Needed: an arm that carries the larger of two satellites and passes over two other arms on the same hub. The datum is the shaft axis at the hub's top, x outward.

- Hub: two sheets, 5.6 mm together, with slots 4.92 × 2.72 mm at x = ±11.5. The arm should pin them to each other.
- Two arms, 2.8 mm thick and 5.5 mm high, lie on the hub and cross this one's line at 60 degrees, at x = ±5.2.
- A fixed globe hangs above, its lowest point 16.5 mm up, about 7 mm from the axis. Its radius is 48.5 mm, its centre 64.5 mm up.
- Satellite: five sheets, 14 mm together, with openings 4.42 × 2.72 mm, underside 48 mm up at x = 83. It weighs about 6 g.
- The rotor can rise 0.8 mm.
- Fitted by hand from above, no glue; 20,000 a year.

The difficult place is the middle, where two arms pass below and the globe hangs just above. I cut the arm from 2.8 mm plywood by laser and let it bridge them.

Each crossing gets a notch 7 mm high. A 2.8 mm sheet at 60 degrees needs 2.8 / sin 60° + 2.8 / tan 60° = 4.85 mm, and 0.6 mm play makes it about 5.4 mm wide. To replace the lost wood, the back rises in a hump to 14 mm. That leaves at least 5.4 mm over the notches and about 3 mm to the globe.

Tabs on both sides of the bridge are 5.6 mm long and pin both hub sheets.

Outside the hub the arm is 6.5 mm deep and rises in a bow of 72 mm radius, clear of the globe. It ends in a 4.5 mm tenon, 14 mm long, for all five sheets.

CAD program (build123d, mm):

```python
"""Short arm, drawn flat: x points outward and y up from the hub's top; the shaft axis runs in the middle of the sheet, at z = PLY / 2."""

import math
from build123d import *

PLY = 2.8  # poplar sheet of a nominal 3, as sanded
SHEET = PLY  # as measured, in classes of 0.05: the slots' width and the tabs' length follow it, and no other fit does
TAB_LEAD_IN = 0.5  # on tabs and tenons
ARM_PITCH = 120
ARM_OFFSET = 4.5  # long and third arm pass beside the axis
ARM_TAB = 5
TENON = 4.5
SHORT_DEPTH, SHORT_R, SHORT_FOOT, SHORT_STEP, SHORT_RISE, SHORT_REACH = 6.5, 72, 19.5, 2, 48, 83
SHORT_TAB_AT = 11.5
HUMP_HALF, HUMP_TOP = 14, 14
BRIDGE_TOP, BRIDGE_KEEL, KEEL_R, BRIDGE_PLAY = 7, 5, 1.5, 0.6
FROM_BELOW = (Align.CENTER, Align.MIN)


def both_sides(half):
    return half + [(-x, y) for x, y in reversed(half)]


def tab(width, way, sheets=1):
    """The corners of a tab through so many sheets, up (1) or down (-1) from its root, with a lead-in."""
    length = sheets * SHEET
    return both_sides([(way * width / 2, 0), (way * width / 2, way * (length - TAB_LEAD_IN)), (way * (width / 2 - TAB_LEAD_IN), way * length)])


def on_bow(start, radius, arc_radius, height):
    """Where an edge of a bow that leaves the level at start, with the outer radius given, reaches a height."""
    return start[0] + math.sqrt(arc_radius ** 2 - (start[1] + radius - height) ** 2), height


start, inner, back = (SHORT_FOOT, SHORT_STEP), SHORT_R - SHORT_DEPTH, SHORT_STEP + SHORT_DEPTH
outer_tip, inner_tip = (on_bow(start, SHORT_R, r, SHORT_RISE) for r in (SHORT_R, inner))
crossing = math.radians(180 - ARM_PITCH)
notch_at = ARM_OFFSET / math.sin(crossing)
notch = PLY / math.sin(crossing) + PLY / math.tan(crossing) + BRIDGE_PLAY
with BuildPart() as arm:
    with BuildSketch() as outline:
        with BuildLine():
            Polyline((-HUMP_HALF, back), (-SHORT_FOOT, back), (-SHORT_FOOT, 0), (SHORT_FOOT, 0), start)
            RadiusArc(start, outer_tip, -SHORT_R)
            Line(outer_tip, inner_tip)
            RadiusArc(inner_tip, (SHORT_FOOT, back), inner)
            Line((SHORT_FOOT, back), (HUMP_HALF, back))
            ThreePointArc((HUMP_HALF, back), (0, HUMP_TOP), (-HUMP_HALF, back))
        make_face()
        with Locations((-SHORT_TAB_AT, 0), (SHORT_TAB_AT, 0)):
            Polygon(*tab(ARM_TAB, -1, sheets=2), align=None)
        with Locations((SHORT_REACH, SHORT_RISE)):
            Polygon(*tab(TENON, 1, sheets=5), align=None)
        with Locations((-notch_at, 0), (notch_at, 0)):  # the other two arms pass under it on the skew
            Rectangle(notch, BRIDGE_TOP, align=FROM_BELOW, mode=Mode.SUBTRACT)
        Rectangle(2 * notch_at, BRIDGE_KEEL, align=FROM_BELOW, mode=Mode.SUBTRACT)
        fillet(outline.vertices().sort_by_distance((0, BRIDGE_KEEL, 0))[:2], KEEL_R)
    extrude(amount=PLY)

result = arm.part
```
